A hip servo alone can't bear the tilting load of a robot's leg. This piece passes under the servo and carries a second, lower pivot. Datum: the hip axis at the hip plate's underside; v forward, z up.

- The hip plate takes an M3 screw from above at v = −12.5.
- The servo's case hangs 21 mm down and is 12.2 mm wide, centred. The pivot must be centred on it.
- A link plate, 3 mm thick and 21 mm deep, crosses at v = 12. It is slotted from its lower edge up to z = −10.5.
- The lower body plate's top is at z = −27.5. It is 3 mm thick, with a 6.2 mm hole on the axis.
- A plastic bush, 4 mm long, whose socket grips a 3 mm square, turns in that hole.
- The foot servo's lead passes close to the axis, behind the servo. Its plug measures 2.5 × 7.8 mm.
- Load on the pivot: 5.9 N, across the piece's plane.
- 18,000 a year, by a sheet-cutting shop.

The pivot must hang below the servo yet sit exactly on its axis. A U-shaped plate does both: 3 mm acrylic, laser-cut, 37.5 mm wide and 26.5 mm deep, so its bar runs 1 mm above the body plate.

The seat is 12.45 mm wide, only 0.25 mm more than the case, and that centres the peg. The peg is 3 × 3 mm and 4 mm long, with its end chamfered for the bush.

At the front a 3.25 mm slot, 10.5 mm deep, laps with the link plate, which steadies the piece against the sideways load. At the rear a T-slot holds the nut for the hip plate's screw.

The bar under the servo is 5.25 mm high. Held from the front leg alone, it bends with 5.9 N × 6.2 mm = 37 N mm, or 4.7 MPa, and twists with 5.9 N × 5.1 mm = 30 N mm, or 2.7 MPa. The peg sees 5.9 × 2.5 / 4.5 = 3.3 MPa.

A notch of 3 × 9.5 mm beside the seat lets the lead's plug through.

CAD program (build123d, mm):

```python
"""Stirrup. Passes under the hip servo and carries the lower pivot. From the hip plate's underside: x to the front, y up."""

from build123d import *

T = 3  # cast acrylic, all plates
PLAY = 0.25  # tab in its slot; the sheet is bought to 3 +-0.15
M3_HOLE = 3.2
SLOT_DEPTH, NUT_SEAT = 8, 3.2  # T-slot: its depth, and the shoulder that the nut bears on
NUT_SLOT = (5.7, 2.6)
SERVO_W = 12.2
SERVO_DOWN = 18.5
EAR_T = 2.5
HORN_TOP = 15
HORN_GAP = HORN_TOP - EAR_T  # from the plate on the ears to the plate on the horn
LOWER_TOP = 42
POST_L = 40
UPPER_UNDER = LOWER_TOP + POST_L
HIP_UNDER = UPPER_UNDER - HORN_GAP
LINK_V = 12
LINK_H = 21
STIRRUP_FRONT, STIRRUP_REAR, STIRRUP_SCREW, STIRRUP_CORNER = 20, -17.5, -12.5, 5
STIRRUP_GAP = 1  # its bar runs so far over the lower plate
STIRRUP_H = HIP_UNDER - LOWER_TOP - STIRRUP_GAP
STIRRUP_SEAT = SERVO_W + PLAY  # centres the peg on the servo's case
BUSH_L = STIRRUP_GAP + T
LEAD_NOTCH = (3, 9.5)  # beside the servo; it passes a plug, and keeps the lift lead near the hip axis


def outline(points):
    """A face from its corners, whichever way round they run."""
    twice_area = sum(a[0] * b[1] - b[0] * a[1] for a, b in zip(points, points[1:] + points[:1]))
    with BuildSketch() as sketch:
        Polygon(*(points if twice_area > 0 else points[::-1]), align=None)
    return sketch.sketch


def t_slot():
    """Slot for an M3 screw and its nut; it runs down from an edge at the origin."""
    with BuildSketch() as sketch:
        Rectangle(M3_HOLE, SLOT_DEPTH, align=(Align.CENTER, Align.MAX))
        with Locations((0, -NUT_SEAT)):
            Rectangle(*NUT_SLOT, align=(Align.CENTER, Align.MAX))
    return sketch.sketch


c, h = STIRRUP_CORNER, STIRRUP_H
corners = [(STIRRUP_REAR, 0), (STIRRUP_REAR, c - h), (STIRRUP_REAR + c, -h), (STIRRUP_FRONT - c, -h), (STIRRUP_FRONT, c - h), (STIRRUP_FRONT, 0)]
hang = (Align.CENTER, Align.MAX)
with BuildPart() as stirrup:
    with BuildSketch() as sketch:
        add(outline(corners))
        with Locations((0, -h)):
            Rectangle(T, BUSH_L, align=hang)  # peg for the pivot bush
        chamfer(sketch.vertices().group_by(Axis.Y)[0], 0.5)
        Rectangle(STIRRUP_SEAT, SERVO_DOWN + EAR_T + PLAY, align=hang, mode=Mode.SUBTRACT)  # seat of the servo
        with Locations((-STIRRUP_SEAT / 2, -SERVO_DOWN - EAR_T - PLAY)):
            Rectangle(*LEAD_NOTCH, align=(Align.MAX, Align.MIN), mode=Mode.SUBTRACT)
        with Locations((LINK_V, 0)):
            Rectangle(T + PLAY, LINK_H / 2, align=hang, mode=Mode.SUBTRACT)  # cross lap with the link plate
        with Locations((STIRRUP_SCREW, 0)):
            add(t_slot(), mode=Mode.SUBTRACT)
    extrude(amount=T / 2, both=True)

result = stirrup.part
```
